- The fixed, hollow axle on which a wafer robot's hand turns.
- Datum: its seat in the arm's floor, a recess 44 mm across and 1.5 mm deep; z upward.
- Four M4 screws come up through the floor on a 34 mm circle, from 45°, and reach z = 5.5.
- Two 17 x 30 x 7 mm bearings, 4 mm apart, start at z = 10. An M17 x 1 nut, 5 mm thick, clamps their inner rings.
- Within 29 mm of the axis, turning pieces begin at z = 6.5.
- A 3 mm tube and a 2 mm lead arrive from +x in a channel 10 mm wide and 3.5 mm deep below the seat, and go up the middle. A liner of 12.1 mm and a bush of 12.06 mm are pressed in there.
- Load: 750 N of belt pull sideways at z = 12.5.
- 150 a year.

Bearings, nut and leads all share one axis, so seat, thread and bore are turned on one piece. It needs a hard-wearing seat and a fine thread in a thin wall, which speaks for steel; 303 cuts cleanly and stays bright.

The 12 mm bore takes the liner and bush. The bearing seat is 17 mm, to h6, from z = 10 to a relief just under the nut. M17 x 1 runs up to z = 33. Below the bearings the shank is 19.5 mm, so its shoulder carries the inner ring only.

The flange fills the recess with 0.04 mm of play. At 5.5 mm it stays 1 mm under the turning pieces, and its through threads use the screws' full reach. A slot under it, 10 mm wide and 3 mm deep, adds to the channel, so the leads have 6.5 mm of height for their bend. But a slot cut straight into the 12 mm bore takes away the bore's chamfer on that side, and its roof meets the bore at z = 3 in a sharp edge, on the inside of the bend, where the leads can chafe as the hand turns. So the bore's mouth is turned out to 15 mm, as deep as the slot, and the edge above it is rounded to 1 mm all the way round, and polished before the liner goes in. The round ends at z = 4, 1 mm short of the liner.

At the flange the belt gives 750 x 7 = 5.3 N m, on 623 mm³ about 8 MPa.

CAD program (FreeCAD, mm):

```python
"""Wrist post. A hollow axle; the leads come in through the slot under its flange, from +x."""

import math
import FreeCAD as App
import Part
from FreeCAD import Vector

LEAD_IN = 0.5  # chamfer on seats and spigots
PILOT_PLAY = 0.04  # comes off the spigot
CABLE_WAY_W = 10
JOINT_BEARING = (17, 30, 7)  # bore, outside, width; a pair of 7903, back to back
JOINT_SPACER = 4
JOINT_STACK = 2 * JOINT_BEARING[2] + JOINT_SPACER
POST_BORE = 12
POST_D = 19.5
POST_FLANGE_D = 44
POST_FLANGE_T = 5.5
POST_PCD = 34
POST_SHOULDER = 10
POST_SLOT_DEPTH = 3  # the leads pass under the flange
MOUTH_D, MOUTH_ROUND = 15, 1  # the bore's mouth, as deep as the slot, and the polished round over which the leads bend
THREAD_L = 5
THREAD_RELIEF = (15.6, 1.5)


def polar(radius, degrees):
    return radius * math.cos(math.radians(degrees)), radius * math.sin(math.radians(degrees))


def ring(diameter, count, start=0.0):
    return [polar(diameter / 2, start + 360 * k / count) for k in range(count)]


def turned(outline):
    """The half section of a round piece, from (diameter, z) corners; a third figure chamfers that corner."""
    corners = []
    for before, here, after in zip([outline[-1], *outline], outline, [*outline[1:], outline[0]]):
        point = Vector(here[0] / 2, 0, here[1])
        if len(here) == 3:
            for other in (before, after):
                direction = (Vector(other[0] / 2, 0, other[1]) - point).normalize()
                corners.append(point + direction * here[2])
        else:
            corners.append(point)
    return corners


def revolved(outline):
    corners = turned(outline)
    profile = Part.Face(Part.makePolygon([*corners, corners[0]]))
    return profile.revolve(Vector(0, 0, 0), Vector(0, 0, 1), 360)


POST_HOLES = ring(POST_PCD, 4, 45)


def relief_levels(z):
    """The thread's relief ends just inside the ring nut that sits at z."""
    return z + 0.5 - THREAD_RELIEF[1], z + 0.5


def threaded_end(z):
    """Bearing seat up to z, then a relief and M17 x 1 for the ring nut."""
    seat, (low, high) = JOINT_BEARING[0], relief_levels(z)
    return [(seat, low), (THREAD_RELIEF[0], low), (THREAD_RELIEF[0], high), (seat, high), (seat, z + THREAD_L, LEAD_IN), (POST_BORE, z + THREAD_L, LEAD_IN)]


WRIST_NUT = POST_SHOULDER + JOINT_STACK
WRIST_POST = [(POST_BORE, POST_SLOT_DEPTH), (MOUTH_D, POST_SLOT_DEPTH), (MOUTH_D, 0, 0.8),
              (POST_FLANGE_D - PILOT_PLAY, 0, LEAD_IN), (POST_FLANGE_D - PILOT_PLAY, POST_FLANGE_T, 0.3), (POST_D, POST_FLANGE_T),
              (POST_D, POST_SHOULDER), (JOINT_BEARING[0], POST_SHOULDER), *threaded_end(WRIST_NUT)]

post = revolved(WRIST_POST)
slot = Part.makeBox(POST_FLANGE_D, CABLE_WAY_W, POST_SLOT_DEPTH, Vector(0, -CABLE_WAY_W / 2, 0))
post = post.cut(slot).removeSplitter()

roof_edges = [e for e in post.Edges if isinstance(e.Curve, Part.Circle) and abs(e.Curve.Center.z - POST_SLOT_DEPTH) < 0.01]
bore_edges = [e for e in roof_edges if abs(e.Curve.Radius - POST_BORE / 2) < 0.01]
post = post.makeFillet(MOUTH_ROUND, bore_edges)  # the smallest is the bore's

holes = [Part.makeCylinder(4 / 2, POST_FLANGE_T, Vector(x, y, 0)) for x, y in POST_HOLES]
post = post.cut(holes)

result = post
Part.show(result)
```
